Two satellite antennas stand upright on a drone's side arms, each in a holder that grips a 40 mm carbon tube; this is the holder's upper half, 200 a year. The antenna is a cylinder 21 mm across and 58 mm long, 18 g, with its foot 40 mm above the tube's axis and its lead coming out of the foot and leaving sideways along the arm, toward the hub. The lower half meets this one under the tube, and four 2.9 mm tapping screws come up through it, 6 mm to either side of the antenna along the tube and 29 mm to either side across it, with their tips 6.5 mm above the tube's axis. Expect sun, rain and a hand's knock of 20 N at the antenna's top.

Metal round an antenna would upset its reception, and at 200 a year a mould would not pay. I print the saddle in ASA, which stands sunlight. The layers lie square to the tube, so each one runs through collar and cup, and a sideways knock across the arm doesn't peel them apart.

The half collar is 26 mm long with a 4 mm wall. It stops 0.5 mm above the tube's centre plane, so the screws draw it onto the tube before the halves meet. Ears reach up to 6.5 mm, which gives each screw 6 mm of thread in 2.3 mm holes.

The cup is 27 mm outside with a 21.3 mm pocket, 15 mm deep, for gluing in the antenna. Below it a 14 mm well gives the lead room to turn, and a 7 mm side hole lets it out. A 20 N knock bends the cup's foot to little more than 1 MPa.

The model, in FreeCAD:

```python
"""Antenna saddle."""

import math
import FreeCAD as App
import Part
from FreeCAD import Vector

TUBE_D = 40
LEAD_IN = 0.5
SADDLE_L = 26
SADDLE_D = 48
SADDLE_EAR = (29, 6)
SADDLE_GAP = 1
CUP_D = 27
CUP_Z = (34, 55)
HELIX_D = 21
X = Vector(1, 0, 0)


def bore(d, depth, top):
    """A drill of the given depth, straight down from top."""
    return Part.makeCylinder(d / 2, depth, top - Vector(0, 0, depth))


def lead_in(d, top, size=LEAD_IN):
    return Part.makeCone(d / 2, d / 2 + size, size, top - Vector(0, 0, size))


SADDLE_SCREWS = [(x, y * SADDLE_EAR[0]) for x in (-6, 6) for y in (-1, 1)]


def saddle_half():
    """Half a collar above z = 0, with an ear on each side."""
    low = SADDLE_GAP / 2
    end = SADDLE_EAR[0] + 4.5
    top = SADDLE_EAR[1] + SADDLE_GAP / 2
    r = 2
    k = r * (1 - math.sqrt(0.5))
    inner = math.sqrt((TUBE_D / 2) ** 2 - low ** 2)
    outer = math.sqrt((SADDLE_D / 2) ** 2 - top ** 2)

    def at(y, z):
        return Vector(-SADDLE_L / 2, y, z)

    edges = [
        Part.LineSegment(at(inner, low), at(end, low)),
        Part.LineSegment(at(end, low), at(end, top - r)),
        Part.Arc(at(end, top - r), at(end - k, top - k), at(end - r, top)),
        Part.LineSegment(at(end - r, top), at(outer, top)),
        Part.Arc(at(outer, top), at(0, SADDLE_D / 2), at(-outer, top)),
        Part.LineSegment(at(-outer, top), at(r - end, top)),
        Part.Arc(at(r - end, top), at(k - end, top - k), at(-end, top - r)),
        Part.LineSegment(at(-end, top - r), at(-end, low)),
        Part.LineSegment(at(-end, low), at(-inner, low)),
        Part.Arc(at(-inner, low), at(0, TUBE_D / 2), at(inner, low)),
    ]
    return Part.Face(Part.Wire([e.toShape() for e in edges])).extrude(X * SADDLE_L)


def cup():
    """The solid cup, turned about z."""
    r = 1
    k = r * (1 - math.sqrt(0.5))
    points = [
        Vector(CUP_D / 2 - r, 0, CUP_Z[1]),
        Vector(0, 0, CUP_Z[1]),
        Vector(0, 0, TUBE_D / 2 + 0.5),
        Vector(SADDLE_L / 2 - 1, 0, TUBE_D / 2 + 0.5),
        Vector(SADDLE_L / 2 - 1, 0, CUP_Z[0] - 8),
        Vector(CUP_D / 2, 0, CUP_Z[0] - 3),
        Vector(CUP_D / 2, 0, CUP_Z[1] - r),
    ]
    edges = [Part.LineSegment(a, b).toShape() for a, b in zip(points, points[1:])]
    edges.append(Part.Arc(points[-1], Vector(CUP_D / 2 - k, 0, CUP_Z[1] - k), points[0]).toShape())
    return Part.Face(Part.Wire(edges)).revolve(Vector(0, 0, 0), Vector(0, 0, 1), 360)


saddle = saddle_half().fuse(cup()).removeSplitter()

cup_top = Vector(0, 0, CUP_Z[1])
saddle = saddle.cut(bore(HELIX_D + 0.3, CUP_Z[1] - CUP_Z[0] - 6, cup_top))
saddle = saddle.cut(lead_in(HELIX_D + 0.3, cup_top))
saddle = saddle.cut(bore(14, CUP_Z[1] - TUBE_D / 2 - 4, cup_top))
saddle = saddle.cut(Part.makeCylinder(7 / 2, CUP_D, Vector(-CUP_D, 0, CUP_Z[0] - 5), X))  # for the lead
for x, y in SADDLE_SCREWS:
    saddle = saddle.cut(bore(2.3, SADDLE_D, Vector(x, y, SADDLE_D / 2)))

result = saddle.removeSplitter()
Part.show(result)
```
